One part must hold a small motor and a rotor shaft parallel, 11.1 mm apart within 0.1 mm, in each arm of a toy quadcopter. Datum: rotor axis, and the tops of the arm's posts as z = 0.

The motor is at x = -11.1, shaft up: can 7.00 x 20 mm, front face at z = 0, getting warm. It carries a 3.8 mm pinion as it goes in from below. The rotor runs in two bronze bushes, 4 mm outside and 2.5 long; their outer faces are at z = 1.4 and -10.0. A gear 19.6 mm across turns above z = 2.

Posts with 1.1 mm pilot holes stand at (-10, ±6.5); rests at x = 1.5 begin 8.3 mm to each side. The arm's floor, z = -5.5 to -6.5, has holes of 6.3 mm for the rotor and 9.2 mm for the motor. Four thin leads pass down inboard of the motor.

The rotor lifts 0.37 N. In a 1 m fall the 3.5 g motor must stay. Yearly: 240,000.

The centre distance governs, so motor seat and rotor tube belong to one moulding. The upper bush's seat is formed from above and the other two from below, so the mould's halves must line up closely. PBT with 30% glass doesn't swell noticeably in damp or soften round a warm can.

A spoked ring 19.2 mm across and 1.2 mm thick lies under the gear, with two ears for the screws. From it hang a tube, 5.8 mm at its end, and a sleeve 10 mm long, joined by a web.

The sleeve's bore is 6.94 mm on the 7 mm can, undrafted over the top 5 mm, and limited to 6.895 to 6.98 so that it always grips. The top 4 mm is a closed ring. Below it the sleeve is split 5.6 mm wide on the inboard side, where the leads run down. A 4.4 mm hole lets the pinion through.

Each bush presses onto six crush ribs, 3.92 mm over their crests, which forgive more size error than a plain bore. The bushes stand 0.2 mm proud, so gear and washer run on bronze.

CAD program (CadQuery, mm):

```python
"""Drive carrier. Spoked ring with the shaft's tube and the motor's sleeve. The origin is on the rotor's axis, under the ring."""

import math
import cadquery as cq

ARM = 106  # middle of the aircraft to a rotor shaft
DRAFT = 1
MODULE, PINION_TEETH, GEAR_TEETH = 0.3, 10, 64
MESH = MODULE * (PINION_TEETH + GEAR_TEETH) / 2
CLEAR = 1.6
RIB = 0.8
CARRIER_Z, CARRIER_T, CARRIER_R, SPOKE = 37, 1.2, 9.6, 1.3
EAR = (96, 6.5)
EAR_R = 1.8
EAR_TIE = (98.6, 4.6)
MOTOR_SEAT, MOTOR_GRIP, MOTOR_RING, MOTOR_SEAT_L, MOTOR_SLEEVE = 6.94, 5, 4, 10, 8.9  # below its closed ring the sleeve is split
SLEEVE_SLOT, PINION_WAY = 5.6, 4.4  # the leads run down in the split
CRUSH_RIBS, CRUSH_D, CRUSH_H = 6, 0.8, 0.05  # the bushes are pressed onto ribs; the seat's size is that over their crests
TUBE_D, TUBE_Z = 6.1, 27.2
BUSH_D = 4
BUSH_L = 2.5
BUSH_SEAT = 3.92
BUSH_PROUD = 0.2
SHAFT_D = 2


def cone(r0, r1, height, z=0):
    return cq.Workplane(obj=cq.Solid.makeCone(r0, r1, height, cq.Vector(0, 0, z)))


def peg(d, z0, z1, draft=DRAFT):
    """A round boss or pin on the z axis: d across at its free end z1, growing toward its root z0."""
    if not draft:
        return cq.Workplane("XY", origin=(0, 0, z0)).circle(d / 2).extrude(z1 - z0)
    big = d / 2 + abs(z1 - z0) * math.tan(math.radians(draft))
    low, high = (big, d / 2) if z1 > z0 else (d / 2, big)
    return cone(low, high, abs(z1 - z0), min(z0, z1))


def block(x, y, width, length, z0, z1):
    """A drafted block about (x, y): width by length at its free end z1, growing toward its root z0."""
    grow = 2 * abs(z1 - z0) * math.tan(math.radians(DRAFT))
    return cq.Workplane("XY", origin=(x, y, z0)).rect(width + grow, length + grow).extrude(z1 - z0, taper=DRAFT)


def both_sides(u, v):
    return [(u, v), (u, -v)]


def bush_seat():
    """A drafted bore from z = 0 up, with its crush ribs and a lead-in."""
    depth = BUSH_L - BUSH_PROUD
    ribs = (
        cq.Workplane("XY")
        .polarArray((BUSH_SEAT + CRUSH_D) / 2, 0, 360, CRUSH_RIBS)
        .circle(CRUSH_D / 2)
        .extrude(depth)
    )
    lead_in = cone(BUSH_D / 2 + 0.2, BUSH_SEAT / 2 - 0.05, 0.4)
    return peg(BUSH_SEAT + 2 * CRUSH_H, 0, depth, 0.5).cut(ribs).union(lead_in)


tube_end, ears = TUBE_Z - CARRIER_Z, both_sides(EAR[0] - ARM, EAR[1])

carrier = cq.Workplane("XY").circle(CARRIER_R).circle(CARRIER_R - SPOKE).extrude(CARRIER_T)
for size in ((2 * CARRIER_R - SPOKE, SPOKE), (SPOKE, 2 * CARRIER_R - SPOKE)):
    carrier = carrier.union(cq.Workplane("XY").rect(*size).extrude(CARRIER_T))
carrier = (
    carrier
    .union(cq.Workplane("XY").circle(TUBE_D / 2 + 0.1).extrude(CARRIER_T))
    .union(cq.Workplane("XY").center(-MESH, 0).circle(MOTOR_SLEEVE / 2 + 0.1).extrude(CARRIER_T))
    .union(cq.Workplane("XY").center(ears[0][0], 0).slot2D(2 * EAR[1] + 2 * EAR_R, 2 * EAR_R, 90).extrude(CARRIER_T))
)
for tie in both_sides(EAR_TIE[0] - ARM, EAR_TIE[1]):
    carrier = carrier.union(cq.Workplane("XY").center(*tie).circle(2).extrude(CARRIER_T))  # ties the ears to the ring

carrier = (
    carrier
    .union(peg(TUBE_D - 0.3, 0, tube_end, 0.8))
    .union(peg(MOTOR_SLEEVE - 0.1, 0, -MOTOR_SEAT_L, 0.5).translate((-MESH, 0, 0)))
    .union(block((MOTOR_SLEEVE - TUBE_D) / 4 - MESH / 2, 0, MESH - (MOTOR_SLEEVE + TUBE_D) / 2 + RIB, RIB, 0, -MOTOR_RING - 0.5))  # web between them
)

for tool in (
    peg(MOTOR_SEAT, -MOTOR_GRIP, 0, 0),
    peg(MOTOR_SEAT, -MOTOR_SEAT_L, -MOTOR_GRIP, 0.6),
    peg(PINION_WAY, 0, CARRIER_T, 0),
    block(-MOTOR_SLEEVE / 2, 0, MOTOR_SLEEVE, SLEEVE_SLOT, -MOTOR_SEAT_L, -MOTOR_RING),
    cone(MOTOR_SEAT / 2 + 0.3, MOTOR_SEAT / 2, 0.4, -MOTOR_SEAT_L),
):
    carrier = carrier.cut(tool.translate((-MESH, 0, 0)))

carrier = (
    carrier
    .cut(peg(SHAFT_D + 0.7, tube_end, CARRIER_T))
    .cut(bush_seat().rotate((0, 0, 0), (1, 0, 0), 180).translate((0, 0, CARRIER_T)))
    .cut(bush_seat().translate((0, 0, tube_end)))
    .cut(cq.Workplane("XY").pushPoints(ears).circle(CLEAR / 2).extrude(CARRIER_T))
)

result = carrier
```
